Where a torch cable leaves the front of a robot's forearm box, the opening has to be closed around it, and the end of the cable's liner needs support.

Datum: the box's front face and the liner's axis.
- The opening is 80 mm across. Three M4 threads lie at (31.5, 37.5), (−31.5, 37.5) and (−47, −24) mm.
- Free room on the face: from −54 to +51 mm sideways, where the box's edge is rounded from +40 mm on, and down to −48 mm, where the edge is rounded from −32 mm on with a radius of about 15 mm. The opening runs 8 mm into this lower rounding.
- The liner is an acetal tube, 34 mm outside and 30 mm inside. It ends about 3 mm behind the face and stands still while the forearm turns ±190° round it.
- The face leans 1.2° from square to the liner.
- A 24 mm cable slides through and bends away on leaving.
- Dry running; welding dust outside. Annual need: 400.

PA6 slides on acetal without grease and does not cut the cable, so one moulding can be lid, bearing and cable mouth together. At 400 a year the tool has to stay simple: everything draws along one axis, with no slides.

The flange is 3 mm thick and reaches past the opening all round. A thin ring behind it, 77 mm across and 5 mm deep, drops into the 80 mm hole and places the part roughly before the screws go in. A flat flange alone would not close the opening at the bottom: the box rounds away behind it and leaves 15 − √(15² − 8²) ≈ 2.3 mm at the opening's lowest point, from where dust would pass the ring through its 1.5 mm of play. So the flange's back has a rib between 41 and 43 mm from the axis, its end shaped to the rounding with 0.5 mm to spare, as much as the liner has in its socket. The rib starts at −36 mm, where the gap reaches that 0.5 mm; it grows from nothing to about 4 mm high at the bottom and draws along the same axis. In the middle a socket 12 mm deep takes about 9 mm of the liner. It has 0.5 mm of play all round. The lean of the face uses only 9 × tan 1.2° ≈ 0.2 mm of that, so the liner still turns freely. The socket widens slightly toward its mouth, which serves as draft and lead-in. The 30 mm hole continues the liner's bore and opens out at the front, where the cable bends.

The part in FreeCAD (millimetres):

```python
"""Cable guide. Closes the motor box, and turns on the end of the liner."""

import math
import FreeCAD as App
import Part
from FreeCAD import Vector

CLEARANCE = {3: 3.4, 4: 4.5, 5: 5.5, 6: 6.6, 8: 9, 10: 11, 12: 13.5, 16: 18}


def polar(radius, angle, centre=(0, 0)):
    return centre[0] + radius * math.cos(math.radians(angle)), centre[1] + radius * math.sin(math.radians(angle))


def outline(corners, z=0, inset=0):
    """A wire at height z through corners (u, v, radius), counterclockwise, with its sides moved in by inset."""
    points = [Vector(u, v, z) for u, v, _ in corners]
    normals = []
    for a, b in zip(points, points[1:] + points[:1]):
        along = (b - a).normalize()
        normals.append(Vector(along.y, -along.x, 0))
    arcs = []
    for k, (_, _, radius) in enumerate(corners):
        before, after = normals[k - 1], normals[k]
        middle = before + after
        centre = points[k] - middle * (radius / (1 + before.dot(after)))
        middle.normalize()
        arcs.append([centre + n * (radius - inset) for n in (before, middle, after)])
    edges = []
    for arc, following in zip(arcs, arcs[1:] + arcs[:1]):
        edges.append(Part.Arc(*arc).toShape())
        edges.append(Part.LineSegment(arc[2], following[0]).toShape())
    return Part.Wire(edges)


def slab(corners, height, draft):
    """An outline extruded up from z = 0, with draft."""
    inset = height * math.tan(math.radians(draft))
    return Part.makeLoft([outline(corners), outline(corners, height, inset)], True, True)


def turned(profile):
    """A profile of (radius, z) revolved about the Z axis."""
    points = [Vector(radius, 0, z) for radius, z in profile]
    face = Part.Face(Part.makePolygon(points + points[:1]))
    return face.revolve(Vector(0, 0, 0), Vector(0, 0, 1), 360)


def plug(end_radius, radius, length, edge):
    """A tapered plug hanging from z = 0, with a rounded lower edge."""
    body = Part.makeCone(end_radius, radius, length, Vector(0, 0, -length))
    rim = [e for e in body.Edges if isinstance(e.Curve, Part.Circle) and abs(e.CenterOfMass.z + length) < 0.01]
    return body.makeFillet(edge, rim)


LINER_D = 34
LINER_BORE = 30
GUIDE_OPENING, GUIDE_T, GUIDE_L, GUIDE_SCREWS = 80, 3, 12, [polar(49, angle) for angle in (50, 130)] + [(-47, -24)]
GUIDE_FLARE = 0.3
EDGE_FROM, EDGE_R, EDGE_PLAY = -32, 15, 0.5  # where the box's lower edge begins to round, its radius, and the rib's play over it

r, spigot, wall = LINER_D / 2 + 0.5, GUIDE_OPENING / 2 - 1.5, 2.5

rib = turned([(41, 1), (41.2, -6), (42.8, -6), (43, 1)])
rib = rib.common(Part.makeBox(88, EDGE_FROM + 50, 9, Vector(-44, -50, -7)))
rib = rib.cut(Part.makeCylinder(EDGE_R + EDGE_PLAY, 80, Vector(-40, EDGE_FROM, -EDGE_R), Vector(1, 0, 0)))

guide = slab([(-52, -44, 10), (44, -44, 20), (44, 46, 6), (-44, 46, 6), (-52, -10, 20)], GUIDE_T, 1)
barrel = plug(r + wall - GUIDE_FLARE, r + wall, GUIDE_L, 0.6)
ring = plug(spigot - 0.2, spigot, 5, 0.6)  # spigot
ring = ring.cut(Part.makeCone(spigot - 1.6, spigot - 1.8, 5, Vector(0, 0, -5)))
# rib fills the gap over the box's rounded lower edge
guide = guide.multiFuse([barrel, ring, rib]).removeSplitter()

guide = guide.cut(turned([(0, -GUIDE_L), (r + GUIDE_FLARE, -GUIDE_L), (r, 0), (LINER_BORE / 2, 0), (LINER_BORE / 2 + 0.1, GUIDE_T - 1.5), (LINER_BORE / 2 + 1.5, GUIDE_T), (0, GUIDE_T)]))
for x, y in GUIDE_SCREWS:
    guide = guide.cut(Part.makeCylinder(CLEARANCE[4] / 2, GUIDE_T + 1, Vector(x, y, -0.5)))

result = guide.removeSplitter()
Part.show(result)
```
